- Job: close the underside of a finger's sleeve on a hand prosthesis, so that the plate's prong is held in the sleeve's channel.
- Datum: the finger's upright swing axis; distances run rearward.
- Sleeve: 6.8 mm wide, rear end at 24.7. Its jaw comes down below the underside from 3.2 forward.
- Channel: 5.2 wide, from 11.4 to the rear. The prong in it is 5 wide and flush with the underside.
- M1.4 screws from above: two at 4.6, 1.8 either side of centre; one length screw at 23.2, 20.7, 18.2 or 15.7.
- Another M1.4 screw must pass freely at 9.7, 1.3 to either side.
- The sleeve has a cross pocket at 7.1, 5.2 × 2.4.
- In a grip, 24 N passes down through it into a pad on the knuckle.
- Worn in sweat; every gram counts. 300 a year.

The floor has to clamp the prong, not just cover it. It is a flat plate 21.4 mm long and 1.5 mm thick, laser-cut from titanium grade 2. That resists sweat and weighs little more than half as much as steel, and nothing turns on it.

The tail is 4.8 mm wide, so it can enter the 5.2 mm channel and the length screw can draw it hard onto the prong. Ahead of the channel the plate widens to the sleeve's full 6.8 mm, where it bears on solid metal. Its front edge stops 0.1 mm short of the jaw.

All six screw positions that hold the floor are tapped M1.4. At 0.3 mm pitch, 1.5 mm gives five turns, so no nuts stand out toward the hand. The two holes at 9.7 mm are 1.5 mm clearance holes. A 4 × 2 mm window lies under the sleeve's pocket. All holes are made in one jig, because they must line up with the sleeve.

CAD program (CadQuery, mm):

```python
"""Sleeve floor. It shuts the prong in. The length screw draws its tail onto the prong, between the sleeve's walls.

x runs forward from the swing axis, so distances to the rear are negative. z = 0 is the face toward the hand.
"""

import cadquery as cq

THREAD = 1.4
CLEAR = 1.5
SIDE_PLAY, SHEET_PLAY = 0.1, 0.2  # gap to the jaw; by how much the tail is narrower than the prong
PRONG_W = 5
PRONG_PITCH = 5
LENGTH_STEP = PRONG_PITCH / 2  # by which the sleeve is set along the prong
SLEEVE_REAR = -24.7
SLEEVE_W = 6.8
CHANNEL_END = -11.4
JAW_REAR = -3.2
LENGTH_HOLES = [-23.2 + k * LENGTH_STEP for k in range(4)]
BRACE_HOLES = [(-9.7, y) for y in (-1.3, 1.3)]  # the other M1.4 screw passes through one of them, on a right or a left hand
NOSE_HOLES = [(-4.6, y) for y in (-1.8, 1.8)]
POCKET_X = -7.1
FLOOR_T, FLOOR_TAIL_W, FLOOR_WINDOW = 1.5, PRONG_W - SHEET_PLAY, (4, 2)
FLOOR_FRONT = JAW_REAR - SIDE_PLAY

side = [
    (SLEEVE_REAR, FLOOR_TAIL_W / 2),
    (CHANNEL_END - 1, FLOOR_TAIL_W / 2),
    (CHANNEL_END + 1, SLEEVE_W / 2),
    (FLOOR_FRONT, SLEEVE_W / 2),
]
floor = (
    cq.Workplane("XY")
    .polyline(side + [(x, -y) for x, y in reversed(side)])
    .close()
    .extrude(FLOOR_T)
)
floor = floor.edges("|Z").edges("not(<X or >X)").fillet(1)
floor = floor.edges("|Z and <X").fillet(0.8)
floor = floor.edges("|Z and >X").fillet(0.4)
floor = (
    floor.faces(">Z")
    .workplane(origin=(0, 0, 0))
    .pushPoints([(POCKET_X, 0)])
    .slot2D(*FLOOR_WINDOW, angle=90)
    .cutThruAll()
    .pushPoints(BRACE_HOLES)
    .hole(CLEAR)
    .pushPoints(NOSE_HOLES + [(x, 0) for x in LENGTH_HOLES])
    .hole(THREAD)
)

result = floor
```
